Design the soft suction face of a palletizing gripper. It sticks to a flat underside of 130 x 1000 mm: plastic film in the middle, an aluminium cap at either end.

Air is drawn through 133 valve openings, each about 6 mm across. They lie in five rows 22 apart and 53 columns 17.5 apart, filled alternately and centred on the face. Each opening needs its own cell, sealed from its neighbours. At 400 mbar the cells together must hold a 54 kg airtight load, lifted at 2 m/s², with a safety factor of 2. The robot presses the face 5 to 8 mm onto cartons and boards. No more than 29 mm of height is left for it.

It is a wear part: the customer peels it off and sticks on a new one. 200 grippers a year, plus spares.

The load asks for 2 x 54 x 11.81 = 1,276 N, or 31,900 mm² at 0.04 N/mm². Each valve gets an oblong cell of 20 x 14.5, 245 mm², so 133 of them give 32,570 mm² and 1,303 N. That is only 2 % to spare, so it must be tested with the foam squeezed. Round cells of 14.5 would stop at about 22,000 mm².

The long side lies across the pad. With the staggered rows that leaves 9.5 mm of foam between neighbouring cells, and 11 mm at the long edges.

Closed-cell EPDM foam keeps air from creeping from cell to cell. At 20 thick, the robot's press squeezes it by 25 to 40 %. It is laser-cut from sheet that has a removable adhesive backing. The outline covers the full 1000, so the ends lie on the caps, where a fitter can start to peel.

CAD program (CadQuery, mm):

```python
"""Foam pad."""

import cadquery as cq

LENGTH = 1000
WIDTH = 130
ROWS, ROW_PITCH = 5, 22
COLUMNS, COLUMN_PITCH = 53, 17.5
ROW_X = [(row - ROWS // 2) * ROW_PITCH for row in range(ROWS)]
COLUMN_Y = [(column - COLUMNS // 2) * COLUMN_PITCH for column in range(COLUMNS)]
CELLS = [(x, y) for column, y in enumerate(COLUMN_Y) for row, x in enumerate(ROW_X) if (row + column) % 2 == 0]
PAD_T = 20
CELL_L, CELL_W = 20, 14.5  # across and along the pad

pad = (
    cq.Workplane("XY")
    .rect(WIDTH, LENGTH)
    .pushPoints(CELLS)
    .slot2D(CELL_L, CELL_W)
    .extrude(PAD_T)
)

result = pad
```
